- Holds a drone's removable landing leg to the side of its frame, left or right; 16,000 a year.
- Datum: frame's side wall, level with the frame's underside, midway between the screws; x outward, y forward, z up. The wall and the shell below it form one plane that leans inward 1° going down.
- Frame threads: M3 at y = ±7, z = 8 and 26.
- Leg: 16 mm carbon tube, leaning outward 25° going down. Its top end is centred at x = 10.1, z = −92.6. A fore-and-aft notch, 2.6 mm wide, is cut into that end and open at the top; its round bottom is centred 3 mm below the end.
- Clamp parts: M4 × 30 bolt with a hand lever, washer, 7 mm nut; the bolt runs fore and aft.
- Landing load at the skid (x = 100.6, z = −286.5): 75 N up and 60 N outward.
- The leg must come out by hand and never turn in use. Rain and grit.

The drifting landing puts about 25 N m on the bracket at its lower screws, and about 520 N in each of them. A flat plate 4 mm thick would not carry this, so a 5 mm spine runs up between the screws, 12.4 mm proud. Spine and plate together see about 90 MPa, against 160 MPa at yield. Lower down, a web and a 12 mm flange take over.

Die-casting in A380 gives this shape in one piece. It is the same fore and aft, so one die serves both sides.

The leg enters a collar 32 mm deep, bored to 16.04 mm. A 1.6 mm slit lets the M4 bolt close it. The bolt stands 12.5 mm from the axis, clear of the tube, and both ears have a hexagon for the nut. A 2.5 mm cross pin enters the tube's notch and stops it turning.

The slit ends in a 6 mm relief hole. Clamping stresses it to an estimated 145 MPa, which is close to yield and must be tested.

The part in CadQuery (millimetres):

```python
"""Leg socket. A slit collar on a bracket that is screwed to the frame. The same fore and aft, so that it serves both sides.
Drawn from the leg, not from the frame's wall: the origin is the centre of the leg's top end, and z runs up the leg."""

import math
import cadquery as cq

DRAFT = 1  # degrees, on cast and moulded walls
TIGHT = 0.02
SIDES = (1, -1)
CLEAR = {2: 2.2, 2.5: 2.8, 3: 3.4, 4: 4.5}  # clearance holes
SUNK = {2: 4.5, 2.5: 5.6, 3: 6.7}  # heads of ISO 10642
FRAME_Z = 300
FRAME_H = 33
FRAME_X = 64
LEG_SCREWS = [(y, z) for y in (-7, 7) for z in (8, 26)]
SKID_X = 164
LEG_TUBE = 16
LEG_LEAN = 25
PAD_D = 27
STRUT_TOP, SOCKET_L, SOCKET_D, SOCKET_FLOOR = 214, 32, 22, 4
BRACKET_W, BRACKET_T, BRACKET_BEVEL, BRACKET_Z = 24, 4, 2.8, (-96, 32)  # from the frame's underside
SPINE_T, SPINE_H, SPINE_TOP, SPINE_FLAT = 5, 13, 12, 4.5  # carries the landing load up between the screws
BOLT_X, BOLT_DOWN, EAR_W, EAR_D, SLIT, SAW_D = 12.5, 24, 19, 12, 1.6, 50
RELIEF_D, RELIEF_DOWN = 6, 6  # the slit ends in this hole
HEX_POCKET = 7.15  # takes the M4 nut
KEY_D, KEY_DOWN = 2.5, 3  # a cross pin keeps the strut from turning


def tan(degrees):
    return math.tan(math.radians(degrees))


def parted(outline, half, draft=DRAFT):
    """An outline in the side view, extruded to both sides of the parting plane."""
    return outline.extrude(half, taper=draft).mirror("XZ", union=True)


def turned(profile, plane="XZ"):
    """Revolves points (radius, height) about a plane's y axis."""
    return cq.Workplane(plane).polyline(profile).close().revolve(360, (0, 0, 0), (0, 1, 0))


def side_view(points):
    return cq.Workplane("XZ").polyline(points).close()


# The outside of the frame's side wall, which leans by its draft: y up, z outward
SIDE_WALL = cq.Plane((FRAME_X - FRAME_H * tan(DRAFT), 0, FRAME_Z), (0, 1, 0), (1, 0, -tan(DRAFT)))
LEG = cq.Location((SKID_X, 0, PAD_D / 2), (0, 1, 0), -LEG_LEAN)
SOCKET = LEG * cq.Location((0, 0, STRUT_TOP))  # the right socket's own frame: on its floor, z up the strut
BRACKET = cq.Plane(SOCKET.inverse * cq.Location(SIDE_WALL))  # the frame's side wall, seen from the socket
SOCKET_BORE = LEG_TUBE + 0.04
SAW_Z = 4 - BOLT_DOWN
SAW_X = LEG_TUBE / 2 - 3.5 + SAW_D / 2


def seen(up, out):
    """A point on the bracket, in the side view."""
    p = BRACKET.toWorldCoords((0, up, out))
    return p.x, p.z


low, high = BRACKET_Z
r = SOCKET_D / 2
heel, crest = (r - 0.5, SOCKET_FLOOR - 1), BRACKET_T + SPINE_H

plate = parted(
    side_view([
        seen(low, -1),
        seen(low, BRACKET_T),
        seen(high - BRACKET_BEVEL, BRACKET_T),
        seen(high, BRACKET_T - BRACKET_BEVEL * tan(LEG_LEAN + DRAFT)),
        seen(high, -1),
    ]),
    BRACKET_W / 2,
)
web = parted(
    side_view([(-r + 2, heel[1]), (r - 2, heel[1]), seen(0, crest - 1), seen(0, BRACKET_T - 0.5)]),
    1.3,
)
outer_flange = parted(
    side_view([(heel[0] - 3, heel[1]), heel, seen(1, crest), seen(1, crest - 2.8)]),
    6,
)
# spine, with a flat for the gate
spine = parted(
    side_view([
        seen(-6, BRACKET_T - 0.5),
        seen(-6, crest - 0.6),
        seen(SPINE_TOP, crest - 0.6),
        seen(SPINE_TOP + SPINE_FLAT, crest - 0.6 - SPINE_FLAT * tan(LEG_LEAN + DRAFT)),
        seen(high - 4, BRACKET_T + 0.5),
        seen(high - 4, BRACKET_T - 0.5),
    ]),
    SPINE_T / 2,
)
collar = turned([
    (0, -SOCKET_L),
    (r - 0.8, -SOCKET_L),
    (r, 1 - SOCKET_L),
    (r, SOCKET_FLOOR - 2),
    (r - 1.5, SOCKET_FLOOR - 0.8),
    (0, SOCKET_FLOOR + 0.4),
])
ears = parted(cq.Workplane("XZ").moveTo(BOLT_X, -BOLT_DOWN).circle(EAR_D / 2), EAR_W / 2)

socket = plate.union(web).union(outer_flange).union(spine).union(collar).union(ears)

# the face against the frame
socket = socket.cut(
    cq.Workplane(BRACKET)
    .moveTo(0, (low + high) / 2)
    .rect(2 * BRACKET_W, high - low + 10)
    .extrude(-5)
)

for side in SIDES:  # the nut is bonded into the forward ear
    socket = socket.cut(
        cq.Workplane("XZ", origin=(BOLT_X, side * EAR_W / 2, -BOLT_DOWN))
        .transformed(rotate=(0, 0, 30))
        .polygon(6, 2 * HEX_POCKET / math.sqrt(3))
        .extrude(side * 3.2, taper=DRAFT)
    )
socket = socket.cut(
    parted(cq.Workplane("XZ").moveTo(BOLT_X, -BOLT_DOWN).circle(CLEAR[4] / 2), EAR_W / 2 - 3, -1.5)
)

# lead-in
socket = socket.cut(turned([
    (0, -SOCKET_L),
    (LEG_TUBE / 2 + 0.6, -SOCKET_L),
    (LEG_TUBE / 2 - 0.6, 1.2 - SOCKET_L),
    (0, 1.2 - SOCKET_L),
]))

# bore and slit
socket = socket.cut(
    cq.Workplane("XY", origin=(0, 0, -SOCKET_L)).circle(SOCKET_BORE / 2).extrude(SOCKET_L)
)
socket = socket.cut(
    cq.Workplane("XZ", origin=(SAW_X, SLIT / 2, SAW_Z)).circle(SAW_D / 2).extrude(SLIT)
)

# key hole, right through
socket = socket.cut(
    cq.Workplane("XZ", origin=(0, r + 1, -KEY_DOWN))
    .circle((KEY_D - TIGHT) / 2)
    .extrude(SOCKET_D + 2)
)

# relief hole, through the outer wall only
socket = socket.cut(
    cq.Workplane("YZ", origin=(LEG_TUBE / 2 - 2, 0, -RELIEF_DOWN))
    .circle(RELIEF_D / 2)
    .extrude((SOCKET_D - LEG_TUBE) / 2 + 3)
)

# countersunk holes for the screws into the frame
hole_r, sunk_r = CLEAR[3] / 2, (SUNK[3] + 0.1) / 2
for y, z in LEG_SCREWS:
    seat = BRACKET.toWorldCoords((y, z, BRACKET_T - abs(y) * tan(DRAFT)))
    socket = socket.cut(turned(
        [
            (0, 1),
            (sunk_r, 1),
            (sunk_r, 0),
            (hole_r, hole_r - sunk_r),
            (hole_r, -BRACKET_T - 1),
            (0, -BRACKET_T - 1),
        ],
        cq.Plane(seat, BRACKET.xDir, BRACKET.yDir * -1),
    ))

result = socket
```
